Intermediate shaft of a two-stage belt drive in a robot's arm. Heights are from the lower bearing's underside.

- Two 6000 bearings (bore 10) at 0 to 8 and 26 to 34 mm, with a spacer between their inner rings. A screw and washer from below must clamp the rings.
- Small steel pulley, bore 10 H7, from 35.5 to 67 mm; its belt pulls 480 N at 50 mm. Its hub is 14 mm across.
- Large pulley, bore 10, from 67 to 88 mm, standing on the small one; its belt pulls 96 N at 73 mm. An M5 set screw at 83.5 mm holds it, and it must come off for a belt change.
- Peak torque between the pulleys 4.6 N m, at up to 1,200 rpm.
- 40 a year.

Both pulleys overhang the upper bearing. If the two pulls add up, the bending at that bearing's edge is 480 x 16 + 96 x 39 = 11.4 N m, or 116 MPa on a 10 mm shaft. C45 bears that, so the shaft stays at the bearings' bore.

A 14 mm collar, 1.5 mm thick, separates the bearings from the small pulley. The M5 thread in the lower end draws the inner rings against it; the shaft ends 0.2 mm inside the bearing, so the washer presses on the ring.

The small pulley is pressed on 30 mm of 10.03 mm diameter. Even with the widest H7 bore, 0.015 mm of interference holds some 36 N m. Above that the shaft drops to 9.98 mm, so the large pulley slides off by hand. A flat 9 mm long takes its set screw and keeps burrs out of the bore.

It is turned, the flat is milled, and blackening guards it against rust.

CAD program (CadQuery, mm):

```python
"""Pinion shaft. Intermediate shaft of the wrist; the small pulley of the second stage is pressed on against its collar.
z = 0 lies 8 mm below the lower bearing's underside."""

import math
import cadquery as cq

PITCH = {3: 0.5, 4: 0.7, 5: 0.8, 6: 1, 8: 1.25, 10: 1.5, 12: 1.75, 16: 1.5, 22: 1.5, 25: 1.5, 32: 1.5}  # from M16: ISO fine, for cable fittings and switches
WIDE_BELT_Z = 58
NARROW_BELT_Z = 81
WIDE_BELT = 25
HOLDER_LOW = 8
HOLDER_TOP = 42


def tapped(plane, d, depth):
    """A blind thread, with the tap drill three pitches deeper."""
    thread = plane.circle(d / 2).extrude(depth)
    drill = plane.circle(tap_drill(d) / 2).extrude(depth + math.ceil(3 * PITCH[d]))
    return thread.union(drill)


def tap_drill(d):
    return {8: 6.8, 12: 10.2}.get(d, d - PITCH[d])


def turned(points):
    """Revolves a half section of (diameter, z) about z."""
    half = cq.Workplane("XZ").polyline([(d / 2, z) for d, z in points]).close()
    return half.revolve(360, (0, 0), (0, 1))


REDUCTION_LOW = NARROW_BELT_Z - 6
PINION_TOP = NARROW_BELT_Z + 15
PINION_FACE, PINION_COLLAR = WIDE_BELT_Z - WIDE_BELT / 2 - 1, 14

seat, end = PINION_FACE - 1, HOLDER_LOW + 0.2
part = turned([(0, end), (9.2, end), (10, end + 0.4), (10, HOLDER_TOP), (PINION_COLLAR, HOLDER_TOP), (PINION_COLLAR, seat), (10.03, seat),
               (10.03, REDUCTION_LOW - 1.5), (9.98, REDUCTION_LOW - 0.5), (9.98, PINION_TOP - 0.4), (9.2, PINION_TOP), (0, PINION_TOP)])
part = part.cut(tapped(cq.Workplane("XY", origin=(0, 0, end)), 5, 11))
flat = cq.Workplane("XY", origin=(4.5, -5, PINION_TOP - 9)).box(1.5, 10, 9, centered=False)

result = part.cut(flat)
```
